A robot's elbow turns on axis A3 (datum, z) inside a fork with faces at z = ±55, and carries the forearm on axis A4, which runs along x at y = 35. The A3 drive has a 107 mm flange bearing at z = 28, an 81 mm pilot and eight M5 on a 96 mm circle; opposite, an 80 x 10 mm bearing starts at z = -55 and lets cables through. The A4 drive bears at x = 140, with a 62 mm pilot and six M4 on a 71 mm circle. The forearm slides over from +x, bringing an 80 x 8 mm bearing to x = 101 and, behind it, a lip seal for an 84 mm track at x = 93 to 100. Peak torques are 217 and 56 N m, and the loaded forearm bends the neck with about 90 N m. The A4 motor's plugs must stay reachable. Inside, a clamp holds the cables 44.5 mm from A3, at -85 degrees from x, by two sunk M3 screws 42 mm apart that come in from -z. For mastering, a gauge on the fork feels for a notch at x = 0, y = -58 on the +z face, and one on the forearm for a notch at x = 134 on the neck's -z side. Yearly: 40.

Two drives at right angles need a hollow body with a barrel and a neck. It is sand cast in A356 with one core, then machined from four sides. The barrel is 134 mm across and 106 mm wide, so it clears the fork by 2 mm a side; a 12 mm blend leads into the neck.

The neck is stepped so that nothing scrapes on the way in. Its front is relieved to 79.5 mm, the bearing's seat is 79.98 mm, and the seal's track behind it is 84 mm. The bearing sits about 70 mm from the drive's own, so 90 N m becomes 1.3 kN at each. On bare A356 of about 80 HB the seal's lip would wear a groove, as it wants a track of 30 HRC or more even at low speed. So the track is a ring of steel hardened to 55 HRC, 80 mm inside, ground to 84 mm outside and 8 mm wide, with its front edge bevelled for the lip. It is shrunk onto a seat of 80.07 mm: at 150 °C it has grown by 0.12 mm, so it passes over the bearing's seat and is pushed home against the shoulder before the forearm goes on.

Opposite the A3 drive an 80 mm trunnion, bored to 70 mm, passes the cables, and its inner mouth is flared where they bend. A flat at y = 71 with a window of 50 x 47 mm and four M3 threads takes a hatch over the A4 plugs.

The model, in CadQuery:

```python
"""Elbow housing."""

import math
import cadquery as cq

PITCH = {3: 0.5, 4: 0.7}
CLEAR = {3: 3.4}
TRUNNION_FIT, END_GAP = 0.02, 1  # g6: a trunnion under the bore of its bearing; and the room between its shoulder and that bearing
LEAD = 0.5  # lead-in chamfers
STOCK = 2.5  # on cast faces that are machined
DRAFT = 1.5

ELBOW_OFFSET = 35
WALL = 7  # castings
FORK, BARREL = 55, 53  # half widths of the fork and of the barrel that turns in it
NOTCH = (3, 0.5)
NECK_ROWS = ((-20, 8, 52, -44, 44, 2.6), (30, 24, 58, -50, 50, 2.3), (65, 33, 54, -52, 52, 2), (93, ELBOW_OFFSET, 52, -52, 52, 2))
A3_SEAT = 28
A4_SEAT = 140
ELBOW_R, NECK_END, NECK_D, NECK_BLEND = 67, 92, 80, 12
NECK_TRACK, NECK_RELIEF = 84, 79.5  # outside of the steel ring under the A4 seal, and ahead of the bearing's seat, so that seal and bearing slide on untouched
RING_GRIP = 0.07  # s6: the seat of that ring over its bore of 80, so that it is shrunk on
NECK_SEAT = (100, 110)
MEDIUM_BODY, SMALL_BODY = 81, 62
GEAR_25_FLANGE = 107
IDLE_A3 = (80, 100, 10)
ELBOW_FOOT = [(0, 21), (0, -21)]
TRUNNION_WALL = 5
FLARE = 5
A3_GAUGE_R = 58
A4_GAUGE_X = 134
ELBOW_ROOM, ELBOW_FLOOR = 2 * (ELBOW_R - WALL), WALL - BARREL
ELBOW_CLAMP_R = 44.5
ELBOW_CLAMP_TURN = -85
HATCH_Y = 71
HATCH_X = (24, 89)
HATCH_WINDOW = ((34, 84), (-23.5, 23.5))
HATCH_DEPTH = 14
HATCH_SCREWS = [(48, 28), (48, -28), (77, 28), (77, -28)]

NECK_AXIS = cq.Plane.named("YZ", (0, ELBOW_OFFSET, 0))


def spun(profile, on=cq.Plane.named("XY")):
    """A solid of revolution from (diameter, z) corners."""
    body = cq.Workplane("XZ").polyline([(d / 2, z) for d, z in profile]).close().revolve(360, (0, 0, 0), (0, 1, 0))
    return cq.Workplane(obj=body.val().moved(cq.Location(on)))


def tapped(m, thread):
    """Threads "thread" deep with three pitches of drilled hole under them."""
    drill, depth = m - PITCH[m], thread + 3 * PITCH[m]
    point = drill / 2 * math.tan(math.radians(31))
    return spun([(0, 0), (m, 0), (m, -thread), (drill, -thread), (drill, -depth), (0, -depth - point)]).val()


def notch(on):
    d, depth = NOTCH
    return spun([(0, 0), (d, 0), (d, -depth), (0, -depth - d / 2 * math.tan(math.radians(31)))], on)


def quarter(x, y, half, high, n):
    """A quarter of a cross-section at x, from its widest line to its crown. n: 2 is an ellipse, 10 nearly square. The flank leans in by the draft."""
    lean = math.tan(math.radians(DRAFT)) * abs(high) * min(n - 2, 1)
    turns = [k * math.pi / 800 for k in range(401)]
    rise = [math.sin(t) ** (2 / n) for t in turns]
    fine = [cq.Vector(x, y + math.copysign(abs(half) - lean * r, half) * (math.cos(t) ** (2 / n) if r < 1 else 0), high * r) for t, r in zip(turns, rise)]
    run = [0]
    for a, b in zip(fine, fine[1:]):
        run.append(run[-1] + (b - a).Length)
    steps = [run[-1] * k / 14 for k in range(1, 14)]
    spots = [(sum(r <= s for r in run) - 1, s) for s in steps]
    points = [fine[0], *(fine[i] + (fine[i + 1] - fine[i]) * ((s - run[i]) / (run[i + 1] - run[i])) for i, s in spots), fine[-1]]
    ways = [cq.Vector(0, -math.copysign(lean, half), high), cq.Vector(0, -half, 0)]
    return cq.Edge.makeSpline(points, tangents=[w.normalized() * (run[-1] / 14) for w in ways], parameters=[float(k) for k in range(15)], scale=False)


def evenly(rows, step=25):
    """Rows at even steps, on curves that pass through the given ones without overshoot."""
    gaps = [b[0] - a[0] for a, b in zip(rows, rows[1:])]
    rates = [[(v - u) / h for u, v in zip(a, b)] for a, b, h in zip(rows, rows[1:], gaps)]
    slopes = [rates[0], *([2 * p * q / (p + q) if p * q > 0 else 0 for p, q in zip(a, b)] for a, b in zip(rates, rates[1:])), rates[-1]]
    count, out = max(round(sum(gaps) / step), 14), []
    for i in range(count + 1):
        x = rows[0][0] + sum(gaps) * i / count
        k = min(sum(r[0] <= x for r in rows), len(gaps)) - 1
        t, h = (x - rows[k][0]) / gaps[k], gaps[k]
        out.append([(1 + 2 * t) * (1 - t) ** 2 * a + t * (1 - t) ** 2 * h * p + t * t * (3 - 2 * t) * b + t * t * (t - 1) * h * q for a, b, p, q in zip(rows[k], rows[k + 1], slopes[k], slopes[k + 1])])
    return out


def skin(rows):
    """A smooth body along x through rows (x, middle y, half depth, lowest z, highest z, n)."""
    return cq.Solid.makeLoft([
        cq.Wire.assembleEdges([quarter(x, y, side * half, high, n) for side, high in ((1, z1), (-1, z1), (-1, z0), (1, z0))])
        for x, y, half, z0, z1, n in evenly(rows)
    ])


def elbow_outside():
    lean = math.tan(math.radians(DRAFT))
    edge = 2 * (ELBOW_R - BARREL * lean)
    barrel = spun([(0, -BARREL), (edge, -BARREL), (2 * ELBOW_R, 0), (edge, BARREL), (0, BARREL)]).faces("<Z or >Z").edges().fillet(4)
    side = cq.Vertex.makeVertex(ELBOW_R, 0, 0)
    elbow = (
        barrel.union(cq.Workplane(obj=skin(NECK_ROWS)))
        .edges("%BSPLINE")
        .filter(lambda e: e.Length() > ELBOW_R / 2)
        .sort(lambda e: e.distance(side))[:2]
        .fillet(NECK_BLEND)
    )
    neck = cq.Workplane("YZ", origin=(NECK_END - 2, ELBOW_OFFSET, 0)).circle(NECK_D / 2 + STOCK).extrude(A4_SEAT - NECK_END + 2)
    root, end = -45, -FORK - IDLE_A3[2]
    d = IDLE_A3[0] + 8
    trunnion = spun([(0, end), (d - 2 * (root - end) * lean, end), (d, root), (0, root)])
    return elbow.union(neck).union(trunnion)


def elbow_room():
    d, floor, mount = ELBOW_ROOM, ELBOW_FLOOR, A3_SEAT - 12
    neck = spun([(0, 34), (76, 34), (76, NECK_END - 16), (SMALL_BODY + 3, NECK_END - 6), (SMALL_BODY + 3, A4_SEAT - 19), (SMALL_BODY - 2 * STOCK, A4_SEAT - 15), (0, A4_SEAT - 15)], NECK_AXIS)
    neck = neck.cut(cq.Workplane("XY", origin=(0, 0, mount)).circle(ELBOW_R - 5).extrude(70 - mount))
    # cast round the inner end of the trunnion's bore, where the harness turns
    bore = IDLE_A3[0] - 2 * TRUNNION_WALL
    bell_mouth = spun([(0, floor - FLARE - 1), (bore - 2, floor - FLARE - 1), (bore + 2 * FLARE + 2, floor + 1), (0, floor + 1)])
    barrel = spun([(0, floor), (d - 10, floor), (d, floor + 5), (d, mount - 4), (d - 8, mount), (0, mount)])
    return barrel.union(neck).union(bell_mouth)


piece = elbow_outside().cut(elbow_room())

# A3 recess, motor pilot and drive screws
recess = GEAR_25_FLANGE + 2
piece = piece.cut(spun([
    (0, A3_SEAT - 13), (MEDIUM_BODY, A3_SEAT - 13), (MEDIUM_BODY, A3_SEAT - LEAD), (MEDIUM_BODY + 2 * LEAD, A3_SEAT),
    (recess, A3_SEAT), (recess, BARREL + 1), (0, BARREL + 1),
]))
piece = piece.copyWorkplane(cq.Workplane("XY", origin=(0, 0, A3_SEAT))).polarArray(96 / 2, 22.5, 360, 8).hole(5, 13)

# A3 trunnion and its bore
end, seat = -FORK - IDLE_A3[2], IDLE_A3[0] - TRUNNION_FIT
piece = piece.cut(spun([
    (IDLE_A3[0] + 42, END_GAP - FORK), (IDLE_A3[0] + 42, end - 1), (seat - 2 * LEAD, end - 1),
    (seat - 2 * LEAD, end), (seat, end + LEAD), (seat, END_GAP - FORK),
]))
piece = piece.cut(cq.Workplane("XY", origin=(0, 0, end - 1)).circle(IDLE_A3[0] / 2 - TRUNNION_WALL).extrude(23))

# neck, A4 bearing seat and seat of the A4 seal's ring
outer, bearing, grip = NECK_TRACK + 42, NECK_D - TRUNNION_FIT, NECK_D + RING_GRIP
piece = piece.cut(spun([
    (outer, NECK_END), (outer, A4_SEAT + 1), (NECK_RELIEF - 2 * LEAD, A4_SEAT + 1), (NECK_RELIEF - 2 * LEAD, A4_SEAT),
    (NECK_RELIEF, A4_SEAT - LEAD), (NECK_RELIEF, NECK_SEAT[1]), (bearing, NECK_SEAT[1]), (bearing, NECK_SEAT[0]),
    (grip, NECK_SEAT[0]), (grip, NECK_END),
], NECK_AXIS))

# A4 motor pilot and drive screws
piece = piece.cut(spun([
    (0, A4_SEAT - 20), (SMALL_BODY, A4_SEAT - 20), (SMALL_BODY, A4_SEAT - LEAD), (SMALL_BODY + 2 * LEAD, A4_SEAT),
    (SMALL_BODY + 2 * LEAD, A4_SEAT + 1), (0, A4_SEAT + 1),
], NECK_AXIS))
drive_screw = tapped(4, 12.5)
piece = (
    piece.copyWorkplane(cq.Workplane("YZ", origin=(A4_SEAT, ELBOW_OFFSET, 0)))
    .polarArray(71 / 2, 0, 360, 6)
    .cutEach(lambda loc: drive_screw.moved(loc), True)
)

# hatch face, window and screws
piece = piece.cut(cq.Workplane("XY").box(HATCH_X[1] - HATCH_X[0], 25, 124).translate((sum(HATCH_X) / 2, HATCH_Y + 12.5, 0)))
(x0, x1), (z0, z1) = HATCH_WINDOW
window = cq.Workplane("XY").box(x1 - x0, HATCH_DEPTH + 1, z1 - z0).edges("|Y").fillet(5.5)
piece = piece.cut(window.translate(((x0 + x1) / 2, HATCH_Y + (1 - HATCH_DEPTH) / 2, 0)))
hatch_screw = tapped(3, 5.5)
piece = (
    piece.copyWorkplane(cq.Workplane(cq.Plane((0, HATCH_Y, 0), (1, 0, 0), (0, 1, 0))))
    .pushPoints(HATCH_SCREWS)
    .cutEach(lambda loc: hatch_screw.moved(loc), True)
)

# mastering notches of A3 and A4
piece = piece.cut(notch(cq.Plane.named("XY", (0, -A3_GAUGE_R, BARREL))))
piece = piece.cut(notch(cq.Plane((A4_GAUGE_X, ELBOW_OFFSET, -NECK_RELIEF / 2), (1, 0, 0), (0, 0, -1))))

# harness clamp
turn = math.radians(ELBOW_CLAMP_TURN)
piece = (
    piece.copyWorkplane(cq.Workplane(cq.Plane((0, 0, -BARREL), (math.cos(turn), math.sin(turn), 0), (0, 0, -1))))
    .pushPoints([(ELBOW_CLAMP_R + x, y) for x, y in ELBOW_FOOT])
    .cskHole(CLEAR[3], 6.9, 90, WALL + 1)
)

result = piece
```
